A lab mixer's console needs one clear cover over its display and touch key. It lies in a tray 2 mm deep: 108.4 mm wide, y from −17.7 to 18.2, corners about 15 mm, front edge bowed to 270 mm radius, sides closing 3° toward the floor. The tray's rim should end up flush with the cover.

From the same origin, the display (52 x 21 mm) is centred, its face 0.5 mm below the tray floor. A touch spring presses up at (35, −4). An encoder's 7 mm bush stands at (−40, 2) and ends 0.5 mm above the rim. The knob on its 6 mm shaft is hollow underneath. Its skirt stays 0.8 mm above the rim when pressed; inside, there is room for 12 mm across up to 1.5 mm above the rim.

Wet gloves and ethanol wipes are normal, and no liquid may run down the shaft. The display should vanish when it is off. 3,000 a year.

One unbroken sheet over display and key leaves a single opening to guard, the one for the encoder. I mould it in smoked PC in a polished tool: the lit digits show through, and the unlit display disappears.

It fills the 2 mm tray, flush with the rim, with 0.2 mm of play round the edge. The edge slopes 3° like the tray's sides, which also serves as draft. The underside rests on the tray's floor, where it is glued, and stays 0.5 mm off the display. The touch key needs no hole, since it senses through the plastic.

Round the encoder's bush there is an 8 mm hole with a collar 11 mm across. The collar stands 1.1 mm above the face, so a film of liquid runs round it. That stays within the room under the knob, even when the knob is pressed.

CAD program (CadQuery, mm):

```python
"""Lens. x and y are the brief's; z = 0 lies 1 mm below the tray's rim and 1 mm above its floor."""

import math
import cadquery as cq

DRAFT = 1
FRONT_R = 270
LENS_HALF = 54
LENS_FRONT = -17.5
LENS_REAR = 18
LENS_CORNER = 15
LENS_T = 2
BEZEL_H = 1
KNOB_AT = (-40, 2)


def turned(*profile):
    """A solid round z from (radius, height) corners."""
    return cq.Workplane("XZ").polyline(profile).close().revolve()


def taper(r, z0, z1, draft=DRAFT):
    """A boss or core pin of radius r at its free end z1, growing toward z0."""
    return turned((0, z0), (r + abs(z1 - z0) * math.tan(math.radians(draft)), z0), (r, z1), (0, z1))


def lens_plan(wp, grow=0):
    half, rear = LENS_HALF + grow, LENS_REAR + grow
    # centres of the corner arcs
    cx = LENS_HALF - LENS_CORNER
    cy_rear = LENS_REAR - LENS_CORNER
    front_y = LENS_FRONT + FRONT_R
    cy_front = front_y - math.sqrt((FRONT_R - LENS_CORNER) ** 2 - cx**2)
    # where the front arc meets its corners
    k = (FRONT_R + grow) / (FRONT_R - LENS_CORNER)
    fx, fy = k * cx, front_y + k * (cy_front - front_y)
    return (
        wp.moveTo(-cx, rear)
        .lineTo(cx, rear)
        .tangentArcPoint((half, cy_rear), relative=False)
        .lineTo(half, cy_front)
        .tangentArcPoint((fx, fy), relative=False)
        .threePointArc((0, LENS_FRONT - grow), (-fx, fy))
        .tangentArcPoint((-half, cy_front), relative=False)
        .lineTo(-half, cy_rear)
        .tangentArcPoint((-cx, rear), relative=False)
        .close()
    )


lens = lens_plan(
    cq.Workplane("XY", origin=(0, 0, BEZEL_H - LENS_T)),
    -LENS_T * math.tan(math.radians(3)),
)
lens = lens_plan(lens.workplane(offset=LENS_T)).loft(ruled=True)

# a collar under the knob keeps spills out of the shaft's hole
lens = lens.union(taper(5.5, 0, BEZEL_H + 1.1).translate((*KNOB_AT, 0)))
lens = lens.cut(taper(4, BEZEL_H - LENS_T, BEZEL_H + 1.1).translate((*KNOB_AT, 0)))

result = lens
```
